Two of these stiffen the deck of a floating sensor buoy, a PVC sheet 6.35 mm thick and 166 mm wide that rests on cross pipes 536 mm apart, and each fits a groove in the deck's underside that is 6.45 mm wide, 1.5 mm deep and 456 mm long between the centres of its round ends. Measured from the deck's centre line the groove lies at 56 mm, a swinging instrument's clamp reaches out to 39 mm and a float comes in to 83 mm. Each must hold an instrument's line amidships with 30 N, besides 15 N of deck load, with under 3 mm of sag; yearly need, 40 pieces for use in lake water.

The part must add depth under a thin sheet. I rout it from 6.35 mm PVC, the deck's own material, so solvent cement joins the two and the sheet fits the groove with 0.1 mm of play.

It stands 24 mm below the deck. With half the deck's width the second moment is about 36,000 mm⁴, and 45 N in the middle would give 45 x 536³/(48 x 2900 x 36,000) = 1.4 mm of sag if that depth ran from pipe to pipe.

Bending falls toward the pipes, so the depth tapers to 8 mm over the last 140 mm at each end; the lower corners there are rounded to 4 mm. The length is 456 mm, so the square ends stop where the groove's round ends begin. That leaves 40 mm of bare deck before each pipe, and these weaker ends add to the sag. With s the distance from a pipe and I the second moment there, s²/I summed over half the span comes to 12 for the bare deck, 107 for the taper and 123 for the full depth, 242 per mm in all. The sag is then 45 x 242/(2 x 2900) = 1.9 mm, still under 3 mm.

The line goes through an 8 mm eye amidships, 10 mm below the deck. The 10 mm of plastic under it sees 30/(2 x 10 x 6.35) = 0.24 MPa in shear.

The part in FreeCAD (millimetres):

```python
"""Stringer."""

import FreeCAD as App
import Part
from FreeCAD import Vector

DECK_T = 6.35
STRINGER_L = 456
STRINGER_H = 24
STRINGER_END_H = 8
STRINGER_TAPER = 140
STRINGER_LET_IN = 1.5
STRINGER_CORNER = 4
PAYLOAD_EYE_D, PAYLOAD_EYE_DROP = 8, 10  # amidships in each stringer, for the line of a further instrument


def stringer_outline():
    """Along x; the deck's underside lies at y = 0."""
    end, belly = STRINGER_L / 2, STRINGER_L / 2 - STRINGER_TAPER
    points = [
        Vector(end, STRINGER_LET_IN, 0),
        Vector(-end, STRINGER_LET_IN, 0),
        Vector(-end, -STRINGER_END_H, 0),
        Vector(-belly, -STRINGER_H, 0),
        Vector(belly, -STRINGER_H, 0),
        Vector(end, -STRINGER_END_H, 0),
    ]
    return Part.Face(Part.makePolygon(points + points[:1]))


stringer = stringer_outline().extrude(Vector(0, 0, DECK_T))

# the upright edges at the lower corners of both ends
corners = [e for e in stringer.Edges if abs(e.CenterOfMass.y + STRINGER_END_H) < 1e-4]
stringer = stringer.makeFillet(STRINGER_CORNER, corners)

eye = Part.makeCylinder(PAYLOAD_EYE_D / 2, DECK_T + 2, Vector(0, -PAYLOAD_EYE_DROP, -1))
stringer = stringer.cut(eye)

result = stringer
Part.show(result)
```
